The right hull wall of a tracked rescue robot also closes its track pod inwards, carrying up to 1.3 kN from an axle, in grit; ten a year. From midway between the axles, as x/z in mm, it takes Ø44 bearing spigots at ±249.5/0 with four diagonal M4 (radius 47 front, 35 rear); Ø10 spacer spigots at ±159/±40; 12 mm cross bars, M4, at -299/64, 10/64, 182/64, -299/-50, 10/-50, 179/-27; and a Ø25 grommet at -10/0. M4 also hold a belt guide (±55/-70, ±165/-70), the floor (-225/-70, -110/-70, 0/-70, 110/-70), a battery guide (91±38/18.5±22) and a gear case round the rear axle (radius 51.4 at 4.9° and 67.1°, 49 at 171° and 261°); M3 hold a motor driver (-88±41/±27); the ground is at z -95, and beyond radius 82 a belt passes 1.5 mm outside.

Everything this wall carries meets it on a flat face, so I make it a plate: 4 mm 6061-T6, laser-cut. No bends or welds can then pull the axles out of line. The bearing and spacer seats are machined after cutting, because they set the position of both axles and of the pod's other wall.

The outline is a slot with 80 mm radius round both axles. It stays inside the belt's loop and leaves 15 mm to the ground. Only the upper rear cross bar lies outside that slot, so the plate tapers out to it and ends in an 8 mm radius.

The bar and gear-case screws are countersunk. The head at the upper rear bar reaches under the belt's edge, where only 1.5 mm is free. The cone is 2.2 mm deep, which leaves 1.8 mm of straight hole. The other M4 and M3 holes are threaded in the plate itself, so these parts need no loose nuts.

The model, in OpenSCAD:

```openscad
// Hull side.

$fn = 96;
eps = 0.01;

function polar(radius, angle, centre = [0, 0]) = centre + radius * [cos(angle), sin(angle)];
function ring(radius, count, first = 0) = [for (k = [0 : count - 1]) polar(radius, first + 360 * k / count)];
function corners(x, y, centre = [0, 0]) = [for (i = [-1, 1], j = [-1, 1]) centre + [i * x, j * y]];
function shifted(points, by) = [for (p = points) p + by];

CLEAR_M4 = 4.5;  // ISO 273
GROMMET_HOLE = 25;
WHEELBASE = 499;  // a main belt of 154 teeth is 2 mm longer than the way round both pulleys
SIDE_R = 80;  // the round ends of hull sides and pod sides
HULL_SIDE_T = 4;
HULL_Z = 70;
FLOOR_Z = -56;
BAR = 12;
FLOOR_T = 3;
BAR_X = [-299, 10, 182];
TOP_BAR_Z = HULL_Z - BAR / 2;
LOW_BAR_Z = FLOOR_Z + BAR / 2;
SILL_Z = -27;
BAR_ENDS = [
    for (x = BAR_X) [x, TOP_BAR_Z],
    for (i = [0, 1]) [BAR_X[i], LOW_BAR_Z],
    [BAR_X[2] - FLOOR_T, SILL_Z]
];
HULL_FRONT = BAR_X[2] + BAR / 2;
TAIL_R = 8;  // round the upper rear bar
SIDE_GROMMET = [-10, 0];
SPACER_SEAT = 10;  // bored in both plates, which the spigots keep in line
POD_SPACERS = corners(159, 40);
RUNNER_X = [-165, -55, 55, 165];
RUNNER_Z = 70;
FLOOR_SCREWS = [for (x = [-225, -110, 0, 110]) [x, -RUNNER_Z]];
CAP_SEAT = 44;
FRONT_CAP_SCREWS = ring(47, 4, 45);
REAR_CAP_SCREWS = ring(35, 4, 45);
MOTOR_ANGLE = 36;  // above the level
CASE_SCREWS = [[44, -26.5], [44, 26.5], polar(49, 135), polar(49, -135)];
DRIVER_X = -88;
DRIVER_SCREWS = corners(41, 27);
BATTERY = [150, 136, 75];
BATTERY_Z = (SILL_Z + TOP_BAR_Z) / 2;  // it slides out ahead between two cross bars, clear of the floor
PAD_T = 3;
PAD_SQUEEZE = 1;
BATTERY_BACK = HULL_FRONT - PAD_T + PAD_SQUEEZE - BATTERY[0];
RAIL = [110, 35, 2.5];
RAIL_SCREWS = corners(38, 22, [RAIL[0] / 2, 0]);

front = [WHEELBASE / 2, 0];
rear = [-WHEELBASE / 2, 0];

// In the hull's x and z.
case_screws = [for (p = CASE_SCREWS) polar(norm(p), MOTOR_ANGLE + atan2(p[1], p[0]), rear)];

module drill(points, d) {
    for (p = points)
        translate([p[0], p[1], -eps])
            cylinder(d = d, h = HULL_SIDE_T + 2 * eps);
}

module sink(points, d, mouth) {
    depth = (mouth - d) / 2;
    for (p = points)
        translate([p[0], p[1], HULL_SIDE_T - depth])
            cylinder(r1 = d / 2, r2 = mouth / 2 + eps, h = depth + eps);
}

// For an ISO 10642 screw.
module countersink(points, d, clear) {
    drill(points, clear);
    sink(points, clear, 2.24 * d);
}

module outline() {
    hull()
        for (p = [front, rear])
            translate(p) circle(SIDE_R, $fn = 360);
    hull() {
        translate(rear) circle(SIDE_R, $fn = 360);
        translate(BAR_ENDS[0]) circle(TAIL_R);
    }
}

// Side wall of the hull and inner plate of a pod, with the pod's face up; y runs up.
module hull_side() {
    difference() {
        linear_extrude(HULL_SIDE_T) outline();
        drill([front, rear], CAP_SEAT);
        drill(POD_SPACERS, SPACER_SEAT);
        countersink(concat(BAR_ENDS, case_screws), 4, CLEAR_M4);
        drill(concat(shifted(FRONT_CAP_SCREWS, front), shifted(REAR_CAP_SCREWS, rear)), 4);
        drill([for (x = RUNNER_X) [x, -RUNNER_Z]], 4);
        drill(FLOOR_SCREWS, 4);
        drill(shifted(RAIL_SCREWS, [BATTERY_BACK, BATTERY_Z]), 4);
        drill(shifted(DRIVER_SCREWS, [DRIVER_X, 0]), 3);
        drill([SIDE_GROMMET], GROMMET_HOLE);
    }
}

hull_side();
```
